- Each of two upper links keeps a pallet truck's lifting frame upright. This piece joins a link to that frame.
- Datum: the link's pin, 20 mm in diameter, lying across the truck.
- The frame's front wall is 8 mm thick and upright, its face 47 mm behind the pin. Its rear face must stay flat.
- A dry bush, 23 mm outside and 25 mm long, sits round the pin in this piece.
- The link is a pair of plates, 30.4 mm apart, with rounded ends of 20 mm radius. It swings 22° up and down. Shims fill what room is left beside this piece.
- Force: about 5 kN along the link, either way, when a full load stops hard.
- The bores on both sides of the truck must line up after welding.
- 1200 a year; dry warehouse.

The bush sets the thickness: 25.4 mm plate houses its whole length and leaves 2.5 mm a side for shims. S355 plate, cut to outline, needs no other forming.

The load is low. At 22° its cross component is 1.9 kN, and on a 47 mm arm this bends an 80 mm root with about 3 MPa. The bush bears 5 kN / (20 x 25) = 10 MPa. So the outline simply tapers from the root to a boss of 22 mm radius, which leaves 10 mm of steel round the bush.

A tenon, 40 mm high, places the horn in a slot in the wall, so no jig has to find its height. It stops 3 mm short of the rear face. The weld fills that hollow and is dressed flush.

The seat is reamed to 23 mm in the welded frame, because welding would pull a finished bore out of line. A 0.5 mm chamfer leads the bush in.

CAD program (FreeCAD, mm):

```python
"""Link horn. On the front wall."""

import math
import FreeCAD as App
import Part
from FreeCAD import Vector

T8 = 7.94
T25 = 25.4
TENON = 40
TENON_SHORT = 3
LIFT, LINK_L, BOSS_R = 125, 165, 20
LINK_PIVOT = (20, 480)
PIN_D = 20
LEAD_IN = 0.5  # chamfer at the mouths of bores
WRAPPED_BUSH_WALL = 1.5  # wall thickness
BUSH_D = PIN_D + 2 * WRAPPED_BUSH_WALL
BOX_X = (220, 425)


def polar(radius, degrees):
    return Vector(radius * math.cos(math.radians(degrees)), 0, radius * math.sin(math.radians(degrees)))


LINK_RISE = math.degrees(math.asin(LIFT / 2 / LINK_L))
LINK_A = Vector(LINK_PIVOT[0], 0, LINK_PIVOT[1])
LINK_B = LINK_A + polar(LINK_L, LINK_RISE)

wall = BOX_X[0] - LINK_B.x
half_height = 40
boss_r = BOSS_R + 2
tip = wall + T8 - TENON_SHORT

# The flanks run from the wall's corners, tangent to the boss
tangent = math.degrees(math.atan2(half_height, wall) + math.acos(boss_r / math.hypot(wall, half_height)))
low, high = polar(boss_r, -tangent), polar(boss_r, tangent)

flanks_and_tenon = Part.makePolygon([
    low,
    Vector(wall, 0, -half_height),
    Vector(wall, 0, -TENON / 2),
    Vector(tip, 0, -TENON / 2),
    Vector(tip, 0, TENON / 2),
    Vector(wall, 0, TENON / 2),
    Vector(wall, 0, half_height),
    high,
])
boss = Part.Arc(high, Vector(-boss_r, 0, 0), low).toShape()
profile = Part.Face(Part.Wire(flanks_and_tenon.Edges + [boss]))

# A plate about y = 0, reamed for the bush
plate = profile.translated(Vector(0, -T25 / 2, 0)).extrude(Vector(0, T25, 0))
plate = plate.cut(Part.makeCylinder(BUSH_D / 2, T25, Vector(0, -T25 / 2, 0), Vector(0, 1, 0)))

mouths = [e for e in plate.Edges if isinstance(e.Curve, Part.Circle) and e.isClosed()]
result = plate.makeChamfer(LEAD_IN, mouths)
Part.show(result)
```
